Between a welding robot's elbow and its wrist, this link spans 257 mm from one joint face to the other. At the elbow end it enters a recess 80 mm in diameter and 2 mm deep, and is held by ten M5 screws on a 70 mm circle that come from the elbow side and reach 11 mm into it. At the wrist end the neighbour has a 70 mm centring bore, 4 mm deep, and eight M5 threads on a 96 mm circle, turned 22.5° from the first pattern. An 11 mm cable runs through the middle. An emergency stop bends the link with up to 450 N·m, and the drive twists it with 98 N·m. 100 a year.

The link must be light, since every gram hangs far out on the arm, and its two ends must be concentric. Turning it from thick-walled 6061-T6 tube gives both without a pattern or a weld.

The outside is 80 mm, to suit the elbow's recess, and the bore is 60 mm. That leaves a 10 mm wall with the M5 threads, 14 mm deep, in its middle. At that drilled section 450 N·m causes about 450,000 / 31,400 = 14 MPa, against some 240 MPa at yield, so strength has plenty of metal behind it. The tube is stiff too: the same load bends it by about 450,000 × 257² / (2 × 69,000 × 1,370,000) = 0.16 mm over its length. The cable has ample room.

At the wrist the tube widens to a flange 110 mm in diameter and 25 mm thick, with a spigot 70 mm in diameter and 3 mm long. The spigot is shorter than its bore, so the flange faces meet first. The 96 mm screw circle leaves the heads just clear of the tube.

The model, in CadQuery:

```python
"""Forearm tube. z runs toward the wrist and starts at the elbow's axis, so the joint faces lie at 333 and 590."""

import cadquery as cq

PITCH = {3: 0.5, 4: 0.7, 5: 0.8, 6: 1, 8: 1.25, 10: 1.5, 12: 1, 16: 2, 30: 1.5, 36: 1.5}  # M12, M30 and M36 are fine threads
CLEAR = {3: 3.4, 4: 4.5, 5: 5.5, 6: 6.6, 8: 9, 10: 11, 12: 13.5, 16: 18}  # ISO 273, medium, except M16, which has 18 instead of 17.5
LEAD_IN = 0.5  # chamfer at the mouth of every seat
SLIP = 0.04  # comes off a spigot or shaft that is pushed in by hand

TUBE_FROM = 333
TUBE_TO = 590
TUBE_D = 80
TUBE_BORE = 60
JOINT_D = 110
JOINT_T = 25
JOINT_SPIGOT = 70
TUBE_PROFILE = [
    (TUBE_D / 2 - 0.6, TUBE_FROM),
    ((TUBE_D - SLIP) / 2, TUBE_FROM + 0.6),
    ((TUBE_D - SLIP) / 2, TUBE_TO - JOINT_T - 2),
    (TUBE_D / 2 + 2, TUBE_TO - JOINT_T),
    (JOINT_D / 2 - 2, TUBE_TO - JOINT_T),
    (JOINT_D / 2, TUBE_TO - JOINT_T + 2),
    (JOINT_D / 2, TUBE_TO - LEAD_IN),
    (JOINT_D / 2 - LEAD_IN, TUBE_TO),
    ((JOINT_SPIGOT - SLIP) / 2, TUBE_TO),
    ((JOINT_SPIGOT - SLIP) / 2, TUBE_TO + 2.4),
    (JOINT_SPIGOT / 2 - 0.6, TUBE_TO + 3),
    (TUBE_BORE / 2, TUBE_TO + 3),
    (TUBE_BORE / 2, TUBE_FROM),
]

part = cq.Workplane("XZ").polyline(TUBE_PROFILE).close().revolve(360, (0, 0, 0), (0, 1, 0))

# hub: blind M5 threads, with the tap drill running on below them
hub_face = cq.Workplane("XY", origin=(0, 0, TUBE_FROM))
part = (
    part.copyWorkplane(hub_face)
    .polarArray(70 / 2, 0, 360, 10)
    .circle(5 / 2)
    .cutBlind(14)
    .copyWorkplane(hub_face)
    .polarArray(70 / 2, 0, 360, 10)
    .circle((5 - PITCH[5]) / 2)
    .cutBlind(14 + 2.5 * PITCH[5])
)

# wrist: clearance holes through the flange
part = (
    part.copyWorkplane(cq.Workplane("XY", origin=(0, 0, TUBE_TO)))
    .polarArray(96 / 2, 22.5, 360, 8)
    .circle(CLEAR[5] / 2)
    .cutBlind(-JOINT_T)
)

result = part
```
